One side of a robot arm's turret: it carries the shoulder servo and anchors a levelling rod.

Positions are x from the turning axis (rear positive) and height from a plane 1.5 mm above fixed screw heads, over which the wall sweeps. The turret may nod 1.5°.

- Floor plate, 3 ±0.15 mm thick, from height 3 to 6, with tabs 14.5 mm wide at x ±14.5.
- Two M3 cross ties at x ±22, height 15.5.
- Servo shaft at x −15.5, height 36. The body, 22.3 × 11.8 mm, is centred 5.25 mm behind the shaft. Its ears lie on the outer face, with M2 screws 27.8 mm apart, and 3.5 mm of body stands inward of the ears.
- Rod pivot, M3, at x 18.6, height 43.9, pulling about 3 N.
- Servo stall torque: 0.215 N m.

Needed: 2,000 a year, cheap, for assembly with hand tools.

I start from the servo, because it takes the largest piece out of the wall. A notch 22.8 mm wide, with its sill at height 29.8, is open at the top. No thin strip has to close over the servo, and the wall can stop at 40 mm in front of it. Behind it the wall rises to 47 mm to surround the rod's pivot, with 1.5 mm of edge above the hole for a pull of 3 N.

The wall is 60 mm long and laser-cut from 3 mm acrylic, which needs no tooling. Its lower edge lies on the datum plane. A nod of 1.5° lowers its ends by 0.8 mm, so it stays off the screw heads.

Two slots of 14.65 × 3.25 mm take the floor's tabs and have 2.9 mm of wall under them. The ties pull the wall onto the floor through 3.2 mm holes.

At stall each servo screw sees 0.215 / 0.0278 = 7.7 N. The corners at the notch's mouth are rounded. So are the two inner corners at its sill, because acrylic would start to crack from sharp ones as the servo pushes to and fro. They have a radius of 0.5 mm; the 0.25 mm of room beside the body and 0.3 mm below it leave space for that.

The part in CadQuery (millimetres):

```python
"""Near wall."""

import math
import cadquery as cq

SHEET, SHEET_TOLERANCE = 3, 0.15  # extruded acrylic to ISO 7823-2; slots and screw lengths take its whole spread
M3_HOLE, M2_HOLE = 3.2, 2.2
TAB_PLAY = 0.15
SLOT_W = SHEET + SHEET_TOLERANCE + 0.1
SERVO_MID = 5.25
EAR_PITCH = 27.8
SERVO_WINDOW = (22.8, 12.4)
EAR_HOLES = [(SERVO_MID + side * EAR_PITCH / 2, 0) for side in (-1, 1)]
WALL_L, WALL_H, WALL_FRONT_H = 60, 47, 40
FLOOR_UP, TIE_UP, SHOULDER_UP = 3, 15.5, 36
TIE_X, SHOULDER_X = 22, -15.5
TAB_X, TAB_W = 14.5, 14.5
ROD_OFFSET, ROD_ANGLE = 35, 13  # from the servo's shaft to the rod's pivot: distance, and degrees above level


def polar(length, angle, origin=(0, 0)):
    return (origin[0] + length * math.cos(math.radians(angle)), origin[1] + length * math.sin(math.radians(angle)))


def rounded(corners, thickness):
    """A polygon through (x, y, radius) corners, extruded to the thickness."""
    plate = cq.Workplane("XY").polyline([c[:2] for c in corners]).close().extrude(thickness)
    for x, y, radius in corners:
        if radius:
            corner = cq.selectors.NearestToPointSelector((x, y, thickness / 2))
            plate = plate.edges("|Z").edges(corner).fillet(radius)
    return plate


pivots = [polar(ROD_OFFSET, ROD_ANGLE, (SHOULDER_X, SHOULDER_UP))]

half, sill = WALL_L / 2, SHOULDER_UP - SERVO_WINDOW[1] / 2
left, right = (SHOULDER_X + SERVO_MID + side * SERVO_WINDOW[0] / 2 for side in (-1, 1))
outline = [(-half, 0, 4), (half, 0, 4), (half, WALL_H, 6), (right, WALL_H, 5), (right, sill, 0.5), (left, sill, 0.5),
           (left, WALL_FRONT_H, 0.5), (-half, WALL_FRONT_H, 3.5)]

result = (
    rounded(outline, SHEET)
    .faces(">Z").workplane(origin=(0, 0, SHEET))
    .pushPoints([(SHOULDER_X + x, SHOULDER_UP) for x, _ in EAR_HOLES])
    .hole(M2_HOLE)
    .pushPoints([(-TIE_X, TIE_UP), (TIE_X, TIE_UP), *pivots])
    .hole(M3_HOLE)
    .pushPoints([(-TAB_X, FLOOR_UP + SHEET / 2), (TAB_X, FLOOR_UP + SHEET / 2)])
    .rect(TAB_W + TAB_PLAY, SLOT_W)
    .cutThruAll()
)
```
